Please design the sliding seal for the vane of a hydraulic rotary actuator. The vane swings in a 240 mm bore between two flat covers 152 mm apart, with 0.15 mm of play at its tip and 0.1 mm at each end. Oil at up to 155 bar may stand on either side, and must not pass round tip or ends.

A slot 8 mm wide runs along the tip and down both ends. Its floor lies 109.5 mm from the axis, and 10.4 mm from each cover. At the ends it stops on the rotor's flat seat, 56 mm from the axis. A rubber strip, 3 mm high when free, lies in the slot's floor and should be squeezed to 2.4 mm.

The tip slides at about 63 mm/s in mineral oil, back and forth all day. The actuator must start without sticking. We need 750 a year.

The leak paths to fear are the two corners where tip meets cover. Three separate bars would leave a joint at each, so I make the seal as one U-shaped frame.

Bronze-filled PTFE slides on steel without sticking and resists being pressed into the gaps. At 750 a year it is milled from plate; a mould isn't needed.

The section is 8 mm high, which is the 10.4 behind each cover less the squeezed strip's 2.4. It is 7.9 mm thick, so it moves freely in the 8 mm slot. The frame is 152.04 mm long, 0.02 over at each end, so it starts in contact with both covers. Its legs are 63.9 mm long and end at the rotor's seat.

The outer face stays flat. Across 7.9 mm the bore curves by only 0.07 mm, so the two edges touch first and bed in. The outer corners are sharp, to fill the corner between bore and cover; the inner ones have a 2.5 mm radius.

The model, in OpenSCAD:

```openscad
// Main seal.

$fn = 96;

bore = 240;
width = 152;
seat = 56;
seal = 8;
bar = 8;
LEG_PRESS = 0.02;

// How far out the flat face of a seal lies, its edges touching the bore.
seal_tip = floor(20 * sqrt(bore * bore - seal * seal) / 2) / 20;
seal_radius = 2.5;

half = width / 2 + LEG_PRESS;
legs = seal_tip - seat;

// A frame round a vane's three edges: its back lies along x = 0, its legs run toward -x.
module seal_outline() {
    // The opening runs past the ends of the legs, so only its inner corners round the frame.
    past = 2 * seal_radius;
    difference() {
        translate([-legs, -half])
            square([legs, 2 * half]);
        offset(r = seal_radius)
            offset(delta = -seal_radius)
                translate([-legs - past, bar - half])
                    square([legs + past - bar, 2 * (half - bar)]);
    }
}

linear_extrude(height = seal - 0.1, center = true)
    seal_outline();
```
